Next to the built-in motor of an air spindle, a fixed bearing must carry a 32 mm hardened shaft at 40,000 rpm on a 0.015 mm film of air, loaded by less than 10 N from the cut and less than 10 N from the weight of shaft and rotor. It fills a 66 mm bore from a thrust plate at 0 to a cooling jacket at 64 mm, which presses on it between 50 and 66 mm diameter and clamps the stack. The bore's wall has a supply groove at 34 mm, with clean air at 0.5 to 0.6 MPa, and a vent groove from 0 to 4 mm, which must also take the spent air from three 2 mm holes in the plate, 25 mm from the axis; 200 are needed a year.

The clamping force runs through this bearing, so its wall must carry it without bending the bore. The outer reservoir is therefore only 1.5 mm deep, and sixteen 2.5 mm drillings lead 12 mm inward to the 0.4 mm orifices. A reservoir cut down to the orifices would leave a sleeve of 3.5 mm to take the force.

The orifices stand in two rows of eight, 8 mm from each end of the 60 mm bore. The reservoir spans both rows, so one supply groove feeds them all. An O-ring beyond each end keeps the air in.

A rim 4 mm high, from 54 to 62 mm diameter, bears on the thrust plate. It lies outside the plate's vents, and three 2.5 mm holes through it let the spent air out to the vent groove.

Bronze tolerates a touch of the hardened shaft. The piece is turned and drilled, then ground outside and on its ends and honed to 32.03 mm. Outside it has 0.01 mm of play a side, so it can centre on the floating shaft before it is clamped.

The model, in OpenSCAD:

```openscad
// Motor journal. Bears the shaft next to the motor. It centres itself on the floating shaft before the cooling jacket clamps it. Spent air leaves through its front rim.
//
// Its wall is solid, and takes the clamping force straight through: a drilling leads from the shallow reservoir down to each orifice.
//
// z = 0 is the front end of the bore. The thrust plate lies at z = -4, under the rim, and the cooling jacket at z = 60: each z is 4 less than the place measured from the plate.

$fn = 96;
eps = 0.01;

ring_room = 1.15;
ring_groove = 2;
barrel_bore = 66;
air_gap = 0.015;
orifice = 0.4;
motor_journal_d = 32;
motor_journal_l = 60;
vent_room = [54, 4];  // diameter, depth
orifice_inset = 8;
orifice_l = 3.5;
feed_d = 2.5;
seal_inset = 3;
reservoir_d = 63;
edge = 0.7;  // chamfer

plate_d = barrel_bore - 0.02;
motor_feed_depth = (reservoir_d - motor_journal_d) / 2 - orifice_l;
motor_journal_seals = [seal_inset, motor_journal_l - seal_inset];

// Places children on a bolt circle about the z axis, with their z pointing inward.
module ring(circle, count, z = 0)
    for (k = [0 : count - 1])
        rotate([0, 0, 360 * k / count])
            translate([circle / 2, 0, z])
                rotate([0, -90, 0])
                    children();

// A hole that ends in the drill's point.
module drilled(d, depth)
    rotate_extrude()
        polygon([[0, -eps], [d / 2, -eps], [d / 2, depth], [0, depth + 0.3 * d]]);

// The groove for an O-ring that seals in the barrel's bore.
module ring_seat(z)
    translate([barrel_bore / 2 - ring_room, z - ring_groove / 2])
        square([ring_room + 1, ring_groove]);

module reservoir()
    translate([reservoir_d / 2, orifice_inset - 2])
        square([(barrel_bore - reservoir_d) / 2 + 1, motor_journal_l - 2 * orifice_inset + 4]);

module body() {
    r = motor_journal_d / 2 + air_gap;
    outside = plate_d / 2;
    room = vent_room[0];
    rim = vent_room[1];

    polygon([
        [r + edge, 0],
        [room / 2, 0],
        [room / 2, -rim],
        [outside - 2, -rim],
        [outside - 2, 0],
        [outside - edge, 0],
        [outside, edge],
        [outside, motor_journal_l - edge],
        [outside - edge, motor_journal_l],
        [r + edge, motor_journal_l],
        [r, motor_journal_l - edge],
        [r, edge]
    ]);
}

difference() {
    rotate_extrude($fn = 192)
        difference() {
            body();
            reservoir();
            for (z = motor_journal_seals)
                ring_seat(z);
        }

    // Two rows of eight, in the floor of the journal's reservoir.
    for (z = [orifice_inset, motor_journal_l - orifice_inset]) {
        ring(reservoir_d, 8, z)
            drilled(feed_d, motor_feed_depth);
        ring(motor_journal_d + 2 * orifice_l + 2, 8, z)
            cylinder(d = orifice, h = orifice_l + 2, $fn = 48);
    }

    // Vents through the front rim.
    ring(plate_d - 2, 3, -vent_room[1] / 2)
        cylinder(d = feed_d, h = 6);
}
```
